Under a drone's battery goes a cushion that keeps the pack from sliding and rattling in its plastic pocket. It stays on the pack when the pack is changed. Datum: the pocket's centre.

- The pack weighs 5.8 kg. The flat of its underside is 146 × 202 mm, inside a chamfered edge.
- The pocket's floor is flat over about 152 × 208 mm, and rounded up into its walls beyond that.
- The pack's underside is to sit 3 mm above the floor.
- At full thrust the pack presses down with up to 218 N, when the tank is empty and the drone starts to climb. In flight it also trembles.
- Rinsing water and spilt crop chemicals reach the pocket.
- Mass counts, as it is carried on every flight.
- 1,000 a year.

The gap is 3 mm, so the pad is flat 3 mm EPDM sheet, which grips both surfaces and stands up to water and most chemicals. A steel-rule die cuts it in one stroke, and such a die is cheap enough for 1,000 a year. It is glued to the pack.

The outline is 146 × 202 mm, the whole flat of the pack. That leaves 3 mm all round before the pocket's floor curves up, so the pad does not ride on the curve.

The middle is cut out, 96 × 152 mm, which leaves a frame 25 mm wide under the pack's edges, where it steadies the pack best. This removes about half the rubber, some 50 g. The frame still has 14,900 mm² of area, so full thrust presses on it with only 218 / 14,900 = 0.015 MPa. All corners have 8 mm radii.

CAD program (FreeCAD, mm):

```python
"""Battery pad."""

import FreeCAD as App
import Part
from FreeCAD import Vector

BATTERY = (154, 210, 92)
PAD_T = 3


def oblong(width, height, radius, x=0, y=0):
    """A plate centred on (x, y) with rounded corners."""
    plate = Part.makeBox(width, height, PAD_T, Vector(x - width / 2, y - height / 2, 0))
    uprights = [e for e in plate.Edges if e.BoundBox.ZLength > PAD_T / 2]
    return plate.makeFillet(radius, uprights)


radius = 8
pad = oblong(BATTERY[0] - 8, BATTERY[1] - 8, radius)
window = oblong(BATTERY[0] - 58, BATTERY[1] - 58, 8)

result = pad.cut(window)
Part.show(result)
```
